A fixture pallet carries units of up to 1,500 kg over rollers. Design its left main beam. Sizes are from the pallet's centreline (x, to the left), the vehicle's mid-length (y) and the floor (z).

The beam stands on a runner, x 166 to 216, top at z 312. The runner crosses rollers 316.5 mm apart. End plates close the pallet at y -651 and +741. Cross members and bars meet the beam at x 187. The pallet is 720 mm wide and its top is at z 460; outboard, nothing may hang below z 315.

Two uprights bolt on top with M8, six screws each. One is centred at x 297, y -557: x 0 and ±40, y ±80. The other is at x 297, y 220: x 0 and ±32, y ±295. Together they press down with up to 10.3 kN. Paint is not allowed. 60 a year.

The uprights stand 106 mm outboard of the runner's middle, so the beam needs depth over the runner and a wide top. An inverted channel gives both: 173 mm wide, with the inner leg down to the runner at z 312 and the outer leg to z 320.

If the full 10.3 kN fell midway between two rollers, the moment would be 10.3 x 316.5 / 4 = 815 N m. The inner leg alone, 148 x 4 mm, would see 56 MPa. 304 stainless needs no paint, and a 4 mm sheet is laser-cut and folded with 5 mm inside radii.

The channel is 1,392 mm long and fits between the end plates. The cross members take the twist from the offset load. At the near end the outer leg reaches the end plate only through a tab 40 mm high, which is welded; above it the leg stops 4 mm short. Twelve 9 mm holes in the top take the uprights' screws.

The part in CadQuery (millimetres):

```python
"""Left beam. Here x runs to the right, looking along +y, so the beam lies at negative x; y and z are as in the brief."""

import cadquery as cq

ROLLER_D = 76
ROLLER_Z = 262
PALLET_W, PALLET_NEAR, PALLET_FAR, PALLET_LOW, PALLET_TOP, PALLET_T = 720, -655, 745, 320, 460, 4
WINDOW_X = 187
CORNER_SEAM = 4
CORNER_TAB = 40
RUNNER_T = 12
RIDE = ROLLER_Z + ROLLER_D / 2
SHORT_AT = (297, -557)
SHORT_BOLTS = (80, 160)
TALL_AT = (297, 220)
TALL_BOLTS = (64, 590)
CLEAR = {3: 3.4, 4: 4.5, 5: 5.5, 6: 6.6, 8: 9, 10: 11, 12: 13.5}
BEND_R = 5  # inside radius

BEAM_NEAR, BEAM_FAR = PALLET_NEAR + PALLET_T, PALLET_FAR - PALLET_T

# bent sheet: inner leg, top and outer leg
inner_x, outer_x = -WINDOW_X, -PALLET_W / 2
bend = BEND_R + PALLET_T  # outside radius
bend_z = PALLET_TOP - bend

beam = (
    cq.Workplane("XZ", origin=(0, BEAM_NEAR, 0))
    .moveTo(inner_x, RIDE + RUNNER_T)
    .lineTo(inner_x, bend_z)
    .tangentArcPoint((inner_x - bend, PALLET_TOP), relative=False)
    .lineTo(outer_x + bend, PALLET_TOP)
    .tangentArcPoint((outer_x, bend_z), relative=False)
    .lineTo(outer_x, PALLET_LOW)
    .lineTo(outer_x + PALLET_T, PALLET_LOW)
    .lineTo(outer_x + PALLET_T, bend_z)
    .tangentArcPoint((outer_x + bend, PALLET_TOP - PALLET_T), relative=False)
    .lineTo(inner_x - bend, PALLET_TOP - PALLET_T)
    .tangentArcPoint((inner_x - PALLET_T, bend_z), relative=False)
    .lineTo(inner_x - PALLET_T, RIDE + RUNNER_T)
    .close()
    .extrude(BEAM_NEAR - BEAM_FAR)
)

# the outer leg is welded to the face plate by a tab, and stops short of it above
beam = beam.cut(
    cq.Workplane("XY", origin=(-PALLET_W / 2, BEAM_NEAR, PALLET_LOW + CORNER_TAB))
    .box(2 * (PALLET_T + 6), 2 * CORNER_SEAM, PALLET_TOP - PALLET_LOW, centered=(True, True, False))
)

# foot bolts
for (x, y), pitch in ((SHORT_AT, SHORT_BOLTS), (TALL_AT, TALL_BOLTS)):
    beam = beam.cut(
        cq.Workplane("XY", origin=(-x, y, PALLET_TOP))
        .rarray(pitch[0] / 2, pitch[1], 3, 2)
        .circle(CLEAR[8] / 2)
        .extrude(-PALLET_T)
    )

result = beam
```
